An infrared sensor turret on a toy drone has an open front. This frame closes the edge, hides the joint between the turret's two halves and holds the window. Datum: centre of the turret's front face, z forward.

- Turret outline: 30 x 14.5 mm with fully round ends. Wall 1.2 mm in the upper half, 1.0 mm in the lower. The front face is at z 0 at mid-height and leans back 1° from there, both upward and downward. The frame may not overhang it.
- Window: 25.7 x 10.2 mm, round ends, 1 mm thick, glued in from the front with its back at z −0.2. A collar in its middle stands up to z 1.2 and should not be the first thing to hit a wall.
- A circuit board begins at z −3.7.
- 100,000 a year, in a bright accent colour.

The turret's halves differ in wall thickness, so the frame takes its place from the thicker, upper one. A spigot of 27.5 x 12.0 mm, 2 mm deep, enters the opening with about 0.04 mm play there and more below. It is glued, and it stops 1.7 mm short of the board.

In front, a rim of 29.4 x 13.9 mm covers the joint. It stays 0.3 mm inside the turret's outline, so a small mismatch does not show as an overhang. Its back is flat while the turret's face leans back, which leaves a gap of 0.12 mm at the rim's top and bottom for the glue to fill. The rim is 1.3 mm high, 0.1 mm more than the window's collar, and its edge is rounded to 0.7 mm.

The opening is 25.8 x 10.3 mm. Behind it a ledge 0.8 mm wide, at z −0.2, carries the window and its glue.

ABS is moulded in the accent colour, which saves painting. The mould parts behind the rim, out of sight.

The part in build123d (millimetres):

```python
"""Turret bezel. Faces +z."""

import math
from build123d import *

STOUT = 1.2
DRAFT = 1
TURRET = (30, 14.5)
BEZEL, BEZEL_RIM, BEZEL_T = (29.4, 13.9), 1.8, 1.3
CUT = Mode.SUBTRACT


def tan(degrees):
    return math.tan(math.radians(degrees))


def stadium(w, h, y=0, inset=0):
    with BuildSketch() as sketch:
        with Locations((0, y)):
            SlotOverall(w - 2 * inset, h - 2 * inset)
    return sketch.face()


def prism(face, start, end, draft=0, plane=Plane.XY):
    """The face extruded from one height to another, narrowing on its way by the draft."""
    face, way = plane.offset(start) * face, plane.z_dir * (end - start)
    face = face if face.normal_at().dot(way) > 0 else -face
    if not draft:
        return Solid.extrude(face, way)
    edges, up, lean = face.outer_wire().order_edges(), way.normalized(), way.length * tan(draft)
    points = [e @ u for e in edges for u in (0, 0.5)]
    turn = math.copysign(1, sum(a.cross(b).dot(up) for a, b in zip(points, points[1:] + points[:1])))
    inward = lambda edge, u: up.cross(edge % u) * turn
    corners = [b @ 0 + way + (m + n) * (lean / (1 + m.dot(n))) for a, b in zip(edges[-1:] + edges, edges) for m, n in [(inward(a, 1), inward(b, 0))]]
    top = [Edge.make_line(a, b) if e.geom_type == GeomType.LINE else Edge.make_three_point_arc(a, e @ 0.5 + way + inward(e, 0.5) * lean, b) for e, a, b in zip(edges, corners, corners[1:] + corners[:1])]
    return Solid.make_loft([Wire(edges), Wire(top)], True)


with BuildPart() as bezel:
    add(prism(stadium(*BEZEL), 0, BEZEL_T))
    fillet(bezel.edges().group_by(Axis.Z)[-1], 0.7)
    add(prism(stadium(*TURRET, 0, STOUT + 0.04), 0, -2, DRAFT))
    add(prism(stadium(*BEZEL, 0, BEZEL_RIM), -0.2, BEZEL_T), mode=CUT)
    add(prism(stadium(*BEZEL, 0, BEZEL_RIM + 0.8), -3, 0), mode=CUT)

result = bezel.part
```
